A robot joint's brake catches a hardened steel star, which must slip on the motor shaft when overloaded. The star, with a 20 mm bore, is squeezed between a bronze flange of 28 mm and this washer by a spring of up to 226 N, with a friction of about 0.2. The washer rides on the shaft's sleeve, 19.8 mm across with two flats 18.8 mm apart. Slip may happen only at the star's two faces, never between the washer and the spring's shim of 20 × 28 mm behind it. The brake magnet's body comes within 15 mm of the axis. Fourteen joints per station make 700 a year. No oil reaches it.

The washer is the second friction face, so it is phosphor bronze like the flange, against the star's hard steel. Its 28 mm outside matches the flange. Both faces then rub at a mean radius of 12 mm and share the torque: 0.2 × 226 N × 12 mm = 0.54 Nm each. It also stays 1 mm clear of the magnet. The pressure is 226 N on some 295 mm², or 0.8 MPa, which is low.

To keep the slip at the star, the washer must turn with the shaft. Its hole is a double D, 20.2 mm across the round and 19 mm across the flats. That leaves 0.1 mm at each flat, so the washer slides freely along the sleeve and passes on the spring's whole force. Once this play is taken up, the sleeve's corners bear about 2.85 mm from the middle of each flat, so each flat takes 0.54 Nm / (2 × 2.85 mm), or about 95 N.

A flat part of 1.5 mm with a shaped hole is laser cut from sheet. Turning would need a second operation for the flats.

The model, in CadQuery:

```python
"""Clutch washer."""

import math

import cadquery as cq

SLEEVE_R = 10
CLUTCH_R = 14
CLUTCH_WASHER_T = 1.5
CLUTCH_FLATS = 18.8
CLUTCH_FLATS_PLAY = 0.2

bore_r = SLEEVE_R + 0.1
flat_y = (CLUTCH_FLATS + CLUTCH_FLATS_PLAY) / 2
flat_x = math.sqrt(bore_r**2 - flat_y**2)

bore = (
    cq.Workplane("XY")
    .moveTo(-flat_x, -flat_y)
    .lineTo(flat_x, -flat_y)
    .threePointArc((bore_r, 0), (flat_x, flat_y))
    .lineTo(-flat_x, flat_y)
    .threePointArc((-bore_r, 0), (-flat_x, -flat_y))
    .close()
    .extrude(CLUTCH_WASHER_T)
)

washer = cq.Workplane("XY").circle(CLUTCH_R).extrude(CLUTCH_WASHER_T).cut(bore)

result = washer
```
